Back half of a small hollow head for a dressed animal figure. Nobody sees it: 3 mm plush is glued over it, and a cap covers the top.

The front half meets it on a flat plane, with an oval outline 35.6 mm wide and 50 mm high. A 16 mm neck plug comes in from below, its axis in that plane. It ends 6.5 mm below the oval's middle. The plush is shaped to bed on this half about 16.5 mm behind the plane. The whole head should stay near 25 g, because a weak clockwork turns it. The two halves and the plug must glue up without clamps or fitting. Quantity is 300 a year, with money for one simple mould.

Since plush hides it, the shape can be plain: a smooth dome with no features, 16.5 mm deep, which is where the plush beds. A smooth surface also gives the plush an even bed for its glue.

I press it hot from bakelite powder in a two-part mould. The wall is 2.2 mm, hollow throughout to save weight. The sides lean in by about 4 degrees from the parting, which lets it out of the mould without slides.

The open edge is one flat face on the given oval, so it meets the front half all round, except at the neck, with a glue line as wide as the wall. At the neck, half of a 16.1 mm round seat is moulded in. It is only as long as the wall is thick there, under 3 mm. The plug lies in it with 0.1 mm to spare and centres both halves at the neck, but a half can still lean until its crown is about 2 mm to one side, and nothing stops the plug endways. So a pencil line goes round the plug 17 mm from its top and is set level with the seat's outer corners. The two ovals are then brought flush by finger and held by hand until the glue grips.

The model, in CadQuery:

```python
"""Skull. The flat plane is z = 0, with the oval's middle at the origin; y is up, and z points to the back of the head."""

import math
import cadquery as cq

NECK_D = 16
HEAD_A, HEAD_B, HEAD_FULLNESS, SKULL_DEPTH, HEAD_WALL = 17.8, 25, 2.45, 16.5, 2.2


def relief(x, y, depth, less=0.0):
    """How high a half of the head stands over a point of the parting; it leans in from there by 3 degrees or more."""
    out = min((abs(x / (HEAD_A - less)) ** HEAD_FULLNESS + abs(y / (HEAD_B - less)) ** HEAD_FULLNESS) ** (1 / HEAD_FULLNESS), 1)
    round_off = lambda r: (1.012 - r**2.5) ** 0.4 - 0.012**0.4
    return round_off(out) / round_off(0) * (depth - less)


def spaced(curve, count):
    """Values from -1 to 1 that lie at even steps along a curve."""
    fine = [-math.cos(math.pi * k / 200) for k in range(201)]
    points = [curve(v) for v in fine]
    run = [0]
    for a, b in zip(points, points[1:]):
        run.append(run[-1] + math.dist(a, b))
    values = []
    for k in range(count + 1):
        s = run[-1] * k / count
        i = min(sum(r <= s for r in run), 200)
        values.append(fine[i - 1] + (fine[i] - fine[i - 1]) * (s - run[i - 1]) / (run[i] - run[i - 1]))
    return values


def head_half(depth, less=0.0, count=20):
    """The outside, or the room so far under it, lofted from the chin to the crown."""
    top, sections = HEAD_B - less - 0.05, []
    for y in [top * v for v in spaced(lambda v: (top * v, relief(0, top * v, depth, less)), count)]:
        half = (HEAD_A - less) * (1 - abs(y / (HEAD_B - less)) ** HEAD_FULLNESS) ** (1 / HEAD_FULLNESS)
        across = [half * u for u in spaced(lambda u: (half * u, relief(half * u, y, depth, less)), count)]
        points = [cq.Vector(x, y, relief(x, y, depth, less) * (0 < k < count)) for k, x in enumerate(across)]
        brow = cq.Edge.makeSpline(points, parameters=list(range(count + 1)))
        sections.append(cq.Wire.assembleEdges([brow, cq.Edge.makeLine(brow.endPoint(), brow.startPoint())]))
    return cq.Workplane(obj=cq.Solid.makeLoft(sections))


def head_room():
    """The hollow of a half, with its half of the seat for the neck plug"""
    seat = cq.Workplane("XZ", origin=(0, -HEAD_B - 2, 0)).circle((NECK_D + 0.1) / 2).extrude(-14)
    return head_half(SKULL_DEPTH, HEAD_WALL).union(seat)


def skull_outside():
    return head_half(SKULL_DEPTH)


skull = skull_outside().cut(head_room())

result = skull
```
